- One half of the round skin that hides a robot's turning joint and keeps dust and fingers out.
- Datum: the turning axis; 0° is forward.
- Fixed parts inside reach a radius of 229 mm, turning ones 227.
- It stands on a flat steel ring, radius 229 to 255 mm, and is welded to it. The ring is split like the skin, and each half is screwed to the base. The ring's screw heads come in to a radius of 240 mm.
- The turning cover is 210 mm above that ring.
- A connector box, 200 mm wide, sits centred at 90° and interrupts the skin. Its sides start 213 mm out from the axis.
- The other half meets this one at -90°. It would help if both were one shape.
- It must come off with the robot standing above it.
- 120 a year, and as many of the other half.

Fixed parts at 229 mm and screw heads at 240 leave an 11 mm band for the wall. I roll 2 mm DC01 to an outside radius of 233 mm, so its inside at 231 clears the parts by 2 mm.

The shell runs from the seam at -90° to about 64°, where it ends some 4 mm from the connector box's corner: 2.3 mm to the side of it and 3.5 mm short of it. Its last 8 mm are straight. A height of 208 mm leaves a slot of 2 mm under the turning cover. At 200 mm the slot would be 10 mm and let a fingertip in, and turning parts pass 6 mm behind the wall's outer face, where ISO 13857 asks for 80 mm. For a slot of up to 4 mm it asks for only 2 mm.

The heads of the cover's four lower screws hang 6 mm below it, more than 300 mm from the axis. They pass clear of the shell, but any that stand in its way come out before the half is drawn off sideways.

The connector box's lid lies 14 mm under the cover, and that slot still lets a finger in. I ask the box's designer for an upstand 12 mm high along the lid's inner edge, carried round to the ends of both halves, which leaves 2 mm there too.

At the seam the brake turns a lip outward, 24 mm beyond the shell. Two 6.6 mm holes in it, 124 mm apart, take the screws that draw the halves together, and a spanner reaches them from outside. The holes lie evenly about mid-height. So the same piece turned upside down makes the other half, and one cutting program and one rolling set-up serve both.

CAD program (CadQuery, mm):

```python
"""Front shroud. Rolled, with a lip at the seam. The other half is the same piece upside down."""

import math
import cadquery as cq

CLEAR = {3: 3.4, 4: 4.5, 5: 5.5, 6: 6.6, 8: 9, 10: 11, 12: 13.5, 16: 17.5, 20: 22}


def ahead(p, length, angle):
    return p[0] + length * math.cos(math.radians(angle)), p[1] + length * math.sin(math.radians(angle))


def row(pitch, count):
    return [pitch * (k - (count - 1) / 2) for k in range(count)]


SHROUD_R, SHROUD_T, SHROUD_H, SHROUD_LIP, SHROUD_END = 233, 2, 208, 24, 64  # the height leaves a slot of 2 under the turning cover, too narrow for a fingertip
SHROUD_SEAM, SHROUD_SCREWS_Z = 15, row(124, 2)

t, flat = SHROUD_T, 8
centre = (0, 0)
lip = (2 * t, -math.sqrt((SHROUD_R + t) ** 2 + flat ** 2 - (2 * t) ** 2))  # centre of the bend
first = math.degrees(math.atan2(lip[1], lip[0]) + math.atan2(flat, SHROUD_R + t))  # the roll runs from this angle
last = SHROUD_END - 2  # to this one
middle = (first + last) / 2
end = ahead(ahead(centre, SHROUD_R, last), flat, last + 90)

shell = (
    cq.Workplane("XY")
    # outer face
    .moveTo(t, -SHROUD_R - SHROUD_LIP)
    .lineTo(t, lip[1])
    .threePointArc(ahead(lip, -t, first / 2), ahead(lip, -t, first))
    .lineTo(*ahead(centre, SHROUD_R, first))
    .threePointArc(ahead(centre, SHROUD_R, middle), ahead(centre, SHROUD_R, last))
    .lineTo(*end)
    # inner face
    .lineTo(*ahead(end, -t, last))
    .lineTo(*ahead(centre, SHROUD_R - t, last))
    .threePointArc(ahead(centre, SHROUD_R - t, middle), ahead(centre, SHROUD_R - t, first))
    .lineTo(*ahead(lip, -2 * t, first))
    .threePointArc(ahead(lip, -2 * t, first / 2), (0, lip[1]))
    .lineTo(0, -SHROUD_R - SHROUD_LIP)
    .close()
    .extrude(SHROUD_H / 2, both=True)
)

screws = (
    cq.Workplane("YZ", origin=(-t, 0, 0))
    .pushPoints([(-SHROUD_R - SHROUD_SEAM, z) for z in SHROUD_SCREWS_Z])
    .circle(CLEAR[6] / 2)
    .extrude(3 * t)
)

result = shell.cut(screws)
```
